Design the short arm that holds a wire spool's axle on a floor stand next to a welding robot. Datum: the rear face of the stand's upright, a 40 mm square tube; x runs backward from it, level. The arm is permanently joined to that face.

- Axle: it stands out sideways from the arm at x = 93, with a foot 30 mm across and an M10 thread in its end. Its socket-head screw comes from the arm's side, with a head 16 mm across.
- Load: 169 N for a full spool with hub and cover, centred 78 mm out from the arm's side face. The spool is pulled round in jerks.
- The spool's cover starts 8 mm from that face, but for a boss 50 mm across that reaches the face round the axle's foot.
- Room: up to x = 150.

Any open end should take a standard plastic plug. Yearly number: 200.

Square tube gives the axle a flat face to stand on and a flat end to weld to the upright. The arm is 40 x 40 x 4 mm in S235, sawn to 120 mm, which leaves 27 mm beyond the axle's centre for the end plug.

The screw can't clamp across the whole tube without squeezing it. So the near wall has an 11 mm hole for the M10 thread, and the far wall an 18 mm hole that lets the 16 mm head through. The head then bears on the inside of the near wall, and only 4 mm of steel is clamped. So short a grip soon slackens when its seats settle, and the spool's jerks drag the axle round on the screw. The screw therefore goes in with medium thread-locking compound.

That wall is the loaded spot. The spool's moment is 169 N × 0.078 m = 13 N m. Taken about the rim of the 30 mm foot, it pulls the screw with 13/0.015 ≈ 0.9 kN. Bending at the upright is slight: 169 × 0.093 = 16 N m on about 5.9 cm³, or 2.7 MPa.

The part in CadQuery (millimetres):

```python
"""Stand arm. Carries the spool's axle behind the cover.

x = 0 is the middle of the upright, 20 mm ahead of its rear face; the arm runs backward from that face, toward -x.
"""

import cadquery as cq

CLEAR = {3: 3.4, 4: 4.5, 5: 5.5, 6: 6.6, 8: 9, 10: 11, 12: 13.5, 14: 15.5}
SQUARE = 40  # square tube
STAND_WALL = 4
STAND_R = 5
SPOOL_X = -113
STAND_ARM_L = 120


def square_bar(w, r):
    return (
        cq.Workplane("YZ", origin=(-SQUARE / 2, 0, 0))
        .rect(w, w)
        .extrude(-STAND_ARM_L)
        .edges("|X")
        .fillet(r)
    )


def drill(d, depth):
    return cq.Workplane("XZ", origin=(SPOOL_X, 0, 0)).circle(d / 2).extrude(depth)


result = (
    square_bar(SQUARE, STAND_R)
    .cut(square_bar(SQUARE - 2 * STAND_WALL, STAND_R - STAND_WALL))
    .cut(drill(CLEAR[10], SQUARE))
    .cut(drill(18, -SQUARE))  # lets the screw's head through
)
```
